An idler wheel for an AV 13 belt is joined from two halves at the groove's middle plane, which is the datum here. This front half meets the rear one on a flat ring from radius 20.8 to 24.3 mm, and its flank stands 6.35 mm from the plane at 83 mm diameter, leaning 18°. A sealed bearing, 35 mm outside, enters through it from the front; its front face ends at 5.5 mm and has to be held there for good, without touching the 30.5 mm seal. A fixed cover faces the hub at 8.5 mm, and its edge comes back to 7.5 mm between radii 28.8 and 30 mm; the running gap must be at least 1 mm. The flank takes up to 920 N sideways at every turn, in salt spray. Yearly need: 50,000.

The bearing has to pass through this hub and then be trapped, so the hub is left open and staked afterwards. It is drawn as a cup in 2.3 mm S355 strip, its floor is removed, and the wall ends at 7 mm. That is 1.5 mm past the bearing and 1.5 mm short of the cover.

The bore is 34.99 JS7 before 8 µm of zinc, for a light press fit, with a 0.3 mm lead-in. Six stakes, each 4 mm wide and 0.8 mm thick, reach 1.5 mm inward over the outer ring and stop short of the seal. They need no snap ring or groove, but striking them may crack the zinc.

The flat web is welded to the rear half. The flank's free edge is rolled into a 6.5 mm bead to stiffen it against the belt. The bead starts at radius 37 mm, 7 mm outside the cover.

CAD program (OpenSCAD, mm):

```openscad
// Front wheel half. Each stake pushes the hub's end down and in, over the outer ring.

$fn = 120;
ARC_STEP = 9;  // degrees per segment of a bend
eps = 0.01;

BEARING_D = 35;
BEARING_W = 11;
WHEEL_D = 87;
WHEEL_T = 2.3;
EFFECTIVE_D = 83;
GROOVE_W = 12.7;
GROOVE_ANGLE = 36;
FLANK_DEPTH = 14.2;
ROOT_ANGLE = 45;  // from the web up to the flank
BEND_R = 1.2;  // inside the restruck bends
RIM_R = 3.25;
CURL_ANGLE = 200;  // rolled on from the rim's widest circle
CUP_D = 34.5;
FRONT_CUP = 6.8;
SEAT_D = BEARING_D - 0.01;  // with 8 um of zinc, 0.003 to 0.039 tight on the outer ring, between N7 and P7
HUB_END = 7;  // of the open front hub
HUB_LEAD_IN = 0.3;
STAKES = 6;
STAKE_W = 4;
STAKE_REACH = 1.5;
STAKE_T = 0.8;

function arc(center, r, start, end) =
    let (n = ceil(abs(end - start) / ARC_STEP))
    [for (i = [0:n])
        let (a = start + (end - start) * i / n)
        center + r * [cos(a), sin(a)]];

// Profile of a wheel half before it is pierced: hub cup, web, flank and rolled rim. The web lies on z = 0.
module dish_profile(depth, curl) {
    lean = GROOVE_ANGLE / 2;
    mid = WHEEL_T / 2;

    function flank(r) = [r, GROOVE_W / 2 + mid / cos(lean) + (r - EFFECTIVE_D / 2) * tan(lean)];

    knee = flank(EFFECTIVE_D / 2 - FLANK_DEPTH - mid * sin(lean));
    rim = flank(WHEEL_D / 2 - RIM_R + (RIM_R - mid) * sin(lean));
    web_r = knee[0] - (knee[1] - mid) / tan(ROOT_ANGLE);
    cup_r = CUP_D / 2 + mid;
    cup_z = depth + mid;

    bend = BEND_R + mid;
    curl_r = RIM_R - mid;
    knee_reach = bend / cos((ROOT_ANGLE - lean) / 2);
    knee_center = knee + knee_reach * [sin((ROOT_ANGLE + lean) / 2), -cos((ROOT_ANGLE + lean) / 2)];
    rim_center = rim + curl_r * [-sin(lean), cos(lean)];

    // center, mid-sheet radius, start and end angle of each bend, from the hub out
    bends = [
        [[cup_r - bend, cup_z - bend], bend, 90, 0],
        [[cup_r + bend, mid + bend], bend, 180, 270],
        [[web_r - bend * tan(ROOT_ANGLE / 2), mid + bend], bend, 270, 270 + ROOT_ANGLE],
        [knee_center, bend, 90 + ROOT_ANGLE, 90 + lean],
        [rim_center, curl_r, lean - 90, curl]
    ];

    // out along one skin of the sheet and back along the other
    out = [for (b = bends)
        each arc(b[0], b[1] + mid * sign(b[2] - b[3]), b[2], b[3])];
    back = [for (i = [len(bends) - 1:-1:0])
        let (b = bends[i])
        each arc(b[0], b[1] + mid * sign(b[3] - b[2]), b[3], b[2])];

    polygon(concat([[0, cup_z + mid]], out, back, [[0, cup_z - mid]]));
}

// The front half, ready for the bearing.
module open_half(curl) {
    rotate_extrude()
        difference() {
            dish_profile(FRONT_CUP, curl);
            translate([-eps, HUB_END])
                square([CUP_D / 2 + 2 * WHEEL_T + eps, FRONT_CUP]);
            polygon([
                [-eps, -eps],
                [SEAT_D / 2, -eps],
                [SEAT_D / 2, HUB_END - HUB_LEAD_IN],
                [SEAT_D / 2 + HUB_LEAD_IN + eps, HUB_END + eps],
                [-eps, HUB_END + eps]
            ]);
        }
}

// One block per stake, centred on the seat's wall.
module around_seat(length, height) {
    for (i = [0:STAKES - 1])
        rotate([0, 0, i * 360 / STAKES])
            translate([SEAT_D / 2, 0, 0])
                linear_extrude(height)
                    square([length, STAKE_W], center = true);
}

module stakes() {
    translate([0, 0, BEARING_W / 2])
        around_seat(2 * STAKE_REACH, STAKE_T);
}

module dents() {
    translate([0, 0, BEARING_W / 2 + STAKE_T])
        around_seat(2 * WHEEL_T, WHEEL_T);
}

union() {
    difference() {
        open_half(CURL_ANGLE);
        dents();
    }
    stakes();
}
```
